This frame stands on a fingertip and holds a coil pack over a magnet that is stuck to the skin. Datum: middle of the frame's underside, x toward the wrist, y across, z away from the finger.

- Coil pack: 9.1 (x) × 11.1 (y) × 5.2 (z), edges along x rounded 1.05, underside at z = 0. No part of the frame may lie beneath its flat underside.
- Its wire ends leave at the tip end, beyond y = 4.
- The magnet's arms slide under the frame, out to x ±6.6 and y ±6.3. They run on a film, 12.2 (x) × 13.5 (y) × 0.05, that is glued to the frame's underside, and the upper edges of their tips are rounded 0.25.
- Two soft feet, top faces centred at x −9.5, z −4.6 and x 8.5, z −1.5. Each has a slot 8.3 (y) × 1.0 × 1.1 deep.
- A thin circuit is glued to the side at y = 7.0, up to z = 1.3.
- A strap runs over the pack and down both sides, clear of the arms.
- Load: 20 N down on the pack.
- Room: 25 along x, nothing above z = 5.2.
- 100 a year.

At 100 a year with legs of two heights, I print it in tough resin, legs up, so that no support marks the sliding face.

The pack must be flush below, so it can't sit on a ledge. A 45° flank at each side of a 10.1 mm window takes its rounded corners instead. The seat is 9.3 × 11.3 mm, which leaves 0.1 mm a side for epoxy. End walls 0.7 mm thick and 5.1 mm high bond the pack in, because the 1.35 mm rails alone would break under 20 N. The deck then sees 9.4 × 4.15 / (14 × 1.5² / 6) = 7.4 MPa beside the tip-side wall.

The deck is 14 mm wide at the pack: that puts its side at y = 7.0 and the strap 0.7 mm outside the arms. It narrows toward the legs. The tip-side wall stops at y = 4, so the wire ends drop in from above.

Each leg ends in a tenon of 8.5 × 1.2 mm with a 0.2 mm barb all round, which the soft foot stretches over.

The model, in CadQuery:

```python
"""Bridge. Black frame that carries the coils on two legs. It is printed with its legs bent, and its feet are formed to the wearer"""

import math
import cadquery as cq

PLAY = 0.1
COIL_R = 1.05
OUTER_L = 9.1
OUTER_W = 11.1
DECK_T, DECK_W, LEG_W = 1.5, 14.0, 11.7  # widest at the coil, where it holds the strap off the magnet's arms
WALL_T, WALL_W, WALL_H, WALL_R, LEAD_IN = 0.7, 11.7, 5.1, 0.8, 0.3
SEAT_L, SEAT_W = OUTER_L + 2 * PLAY, OUTER_W + 2 * PLAY
WINDOW_W = 10.1  # at each side of this window a 45 degree flank carries the coil's corner, flush with the deck's underside
FLANK_Y = OUTER_W / 2 - COIL_R * (2 - math.sqrt(2))  # where a flank's plane meets the deck's underside
LEG_T, LEG_EDGE = 2.6, 0.2
TIP_X, TIP_DROP, TIP_R_OUT, TIP_R_IN = -9.5, 4.6, 4.4, 1.6
JOINT_X, JOINT_DROP, JOINT_R_OUT, JOINT_R_IN = 8.5, 1.5, 1.8, 1.0
NOTCH_Y = 4.0  # the tip-side wall ends here, so that the wire ends drop in with the coil pack
TENON_T, TENON_W, TENON_H = 1.2, 8.5, 1.0
BARB, BARB_H, BARB_TAPER = 0.2, 0.6, 30  # a side, all round the tenon's end

tip_out, tip_in, joint_in, joint_out = TIP_X - LEG_T / 2, TIP_X + LEG_T / 2, JOINT_X - LEG_T / 2, JOINT_X + LEG_T / 2
frame_end = SEAT_L / 2 + WALL_T

side = (
    cq.Workplane("XZ")
    .moveTo(tip_out, -TIP_DROP)
    .lineTo(tip_out, DECK_T - TIP_R_OUT)
    .tangentArcPoint((TIP_R_OUT, TIP_R_OUT))
    .lineTo(joint_out - JOINT_R_OUT, DECK_T)
    .tangentArcPoint((JOINT_R_OUT, -JOINT_R_OUT))
    .lineTo(joint_out, -JOINT_DROP)
    .lineTo(joint_in, -JOINT_DROP)
    .lineTo(joint_in, -JOINT_R_IN)
    .tangentArcPoint((-JOINT_R_IN, JOINT_R_IN))
    .lineTo(tip_in + TIP_R_IN, 0)
    .tangentArcPoint((-TIP_R_IN, -TIP_R_IN))
    .lineTo(tip_in, -TIP_DROP)
    .close()
    .extrude(DECK_W, both=True)
)

# seen from above, the deck narrows from the walls to the feet
tip_end, joint_end = tip_out - WALL_T, joint_out + WALL_T
narrowing = (DECK_W - LEG_W) / 2
tip_r = ((tip_end + frame_end) ** 2 + narrowing**2) / (2 * narrowing)
joint_r = ((joint_end - frame_end) ** 2 + narrowing**2) / (2 * narrowing)
outline = (
    cq.Workplane("XY")
    .moveTo(-frame_end, DECK_W / 2)
    .lineTo(frame_end, DECK_W / 2)
    .radiusArc((joint_end, LEG_W / 2), joint_r)
    .lineTo(joint_end, -LEG_W / 2)
    .radiusArc((frame_end, -DECK_W / 2), joint_r)
    .lineTo(-frame_end, -DECK_W / 2)
    .radiusArc((tip_end, -LEG_W / 2), tip_r)
    .lineTo(tip_end, LEG_W / 2)
    .radiusArc((-frame_end, DECK_W / 2), tip_r)
    .close()
    .extrude(2 * TIP_DROP, both=True)
)

# round the long edges at both sides, but not those of the soles
bridge = (
    side.intersect(outline)
    .edges()
    .filter(lambda e: abs(e.Center().y) > LEG_W / 2 and abs(abs(e.Center().x) - frame_end) > 0.01)
    .filter(lambda e: e.Center().z > -1 or abs(e.tangentAt(0.5).z) > 0.01)
    .fillet(LEG_EDGE)
)

frame = (
    cq.Workplane("XY")
    .box(2 * frame_end, WALL_W, WALL_H, centered=(True, True, False))
    .edges("|X and >Z")
    .fillet(WALL_R)
)
bridge = bridge.union(frame)

# the seat: a window, a flank at each side, and open sides above the deck
half = [
    (WINDOW_W / 2, 0),
    (WINDOW_W / 2, WINDOW_W / 2 - FLANK_Y),
    (SEAT_W / 2, SEAT_W / 2 - FLANK_Y),
    (SEAT_W / 2, DECK_T - LEG_EDGE),
    (SEAT_W / 2 + LEG_EDGE, DECK_T),
    (DECK_W, DECK_T),
    (DECK_W, WALL_H),
]
seat = (
    cq.Workplane("YZ")
    .polyline(half + [(-y, z) for y, z in half[::-1]])
    .close()
    .extrude(SEAT_L / 2, both=True)
)
bridge = bridge.cut(seat)

# lead-in at the top of both walls
lead_in = (
    cq.Workplane("XZ")
    .polyline([
        (-SEAT_L / 2, WALL_H - LEAD_IN),
        (SEAT_L / 2, WALL_H - LEAD_IN),
        (SEAT_L / 2 + LEAD_IN, WALL_H),
        (-SEAT_L / 2 - LEAD_IN, WALL_H),
    ])
    .close()
    .extrude(DECK_W, both=True)
)
bridge = bridge.cut(lead_in)

# the notch for the wire ends, open upward
notch = (
    cq.Workplane("XY")
    .box(frame_end, DECK_W / 2, WALL_H, centered=False)
    .edges("|X")
    .fillet(LEAD_IN)
    .translate((-frame_end, NOTCH_Y, DECK_T))
)
bridge = bridge.cut(notch)

for x, drop in ((TIP_X, TIP_DROP), (JOINT_X, JOINT_DROP)):
    tenon = (
        cq.Workplane("XY", origin=(x, 0, -drop))
        .slot2D(TENON_W, TENON_T, 90)
        .extrude(BARB_H - TENON_H)
    )
    barb = (
        cq.Workplane(cq.Plane((x, 0, BARB_H - TENON_H - drop), (1, 0, 0), (0, 0, -1)))
        .slot2D(TENON_W + 2 * BARB, TENON_T + 2 * BARB, 90)
        .extrude(BARB_H, taper=BARB_TAPER)
    )
    bridge = bridge.union(tenon).union(barb)

result = bridge
```
